A child catches this flying toy by an upright handle on its axis, which must stop the spinning body without slipping round. Heights are from the flat top of the cap on which the handle stands.

Requirements:
- Socket in the cap: 4.1 mm bore with flats 3.3 mm apart, 3.2 mm deep. Its floor is 0.7 mm thick, and a 1.7 x 5 mm thread-forming screw comes up through it.
- Flat face round the socket: 9.2 mm across.
- A separate rounded tip is glued on top: its underside at 41.4 mm, its bore 3.6 mm and at least 4.3 mm deep, its top at 48.5 mm.
- Load: 2 N sideways at the very top.
- Indoor use, dry or damp hands. Every gram counts in flight.
- Quantity: 200,000 a year.

The load sets the section. A solid 4.1 mm rod would be heavy and cool slowly in the mould, so the stem is a cross of four ribs, 1.3 mm thick. At their root, 45.9 mm below the load, 2 N gives 92 N mm / 3.7 mm³ = 25 MPa. PA6 bears that even when damp; PP would be close to yielding.

A flange 8.8 mm across and 1.2 thick spreads the moment on the cap's face. It bears out to 6.8 mm across; beyond that its underside rises by 0.1 mm. Below it a 4 mm tenon with flats 3.2 mm apart fits the socket with 0.05 mm a side and carries the torque of a catch. The tenon is 3.1 mm long, 0.1 mm less than the socket's depth: at the full 3.2 mm, a scatter of 0.05 mm in each moulding could bring it to the floor first and hold the flange up to 0.1 mm off the face. A 1.3 mm pilot, 6 mm deep, takes the 4.2 mm of screw that passes the floor and this gap.

At the top a 3.4 mm spigot, 4 mm long, leaves 0.1 mm a side for glue.

It is moulded lying down, in a mould split along the axis through two ribs. A slide forms the pilot.

The model, in CadQuery:

```python
"""Stem. Four ribs on a flange. It is keyed and screwed to the cap, so that catching it stops the body and brings the toy's on-off switch, which spins with it, to rest."""

import cadquery as cq

SCREW_PILOT = 1.3
SHORT_SCREW_L = 5
FLANGE_D, FLANGE_H, STEP_D, STEP_H = 8.8, 1.2, 4.6, 2.6
STEM_D, RIB_T, FLUTES_H, NECK_H = 4.1, 1.3, 39.8, 41.4
SPIGOT_D, SPIGOT_L = 3.4, 4
TENON_D, TENON_FLATS, TENON_L = 4, 3.2, 3.1  # keys the stem to the cap; ends 0.1 above the socket's floor, so that the flange bears


def tenon(gap=0):
    """The stem's foot, with two flats, hanging from z = 0; with a gap, the socket round it."""
    length = TENON_L + 2 * gap
    flats = cq.Workplane("XY").rect(2 * TENON_D, TENON_FLATS + 2 * gap).extrude(-length)
    return cq.Workplane("XY").circle(TENON_D / 2 + gap).extrude(-length).intersect(flats)


top = NECK_H + SPIGOT_L
outline = (
    cq.Sketch()
    .polygon([
        (0, 0), (FLANGE_D / 2 - 1, 0), (FLANGE_D / 2, 0.1), (FLANGE_D / 2, FLANGE_H), (STEP_D / 2, FLANGE_H + 0.1), (STEP_D / 2, STEP_H), (STEM_D / 2, STEP_H),
        (STEM_D / 2, NECK_H), (SPIGOT_D / 2, NECK_H), (SPIGOT_D / 2, top - 0.3), (SPIGOT_D / 2 - 0.3, top), (0, top), (0, 0),
    ])
    .vertices(">X")
    .fillet(0.3)
    .reset()
)
flutes = (
    cq.Workplane("XY", origin=(0, 0, STEP_H))
    .rarray(RIB_T + STEM_D, RIB_T + STEM_D, 2, 2)
    .rect(STEM_D, STEM_D)
    .extrude(FLUTES_H - STEP_H)
    .edges("|Z")
    .fillet(0.3)
)
pilot = cq.Workplane("XY", origin=(0, 0, -TENON_L)).circle(SCREW_PILOT / 2).extrude(SHORT_SCREW_L + 1)

stem = (
    cq.Workplane("XZ")
    .placeSketch(outline)
    .revolve(360, (0, 0, 0), (0, 1, 0))
    .cut(flutes)
    .union(tenon())
    .faces("<Z")
    .edges()
    .chamfer(0.2)
    .cut(pilot)
)

result = stem
```
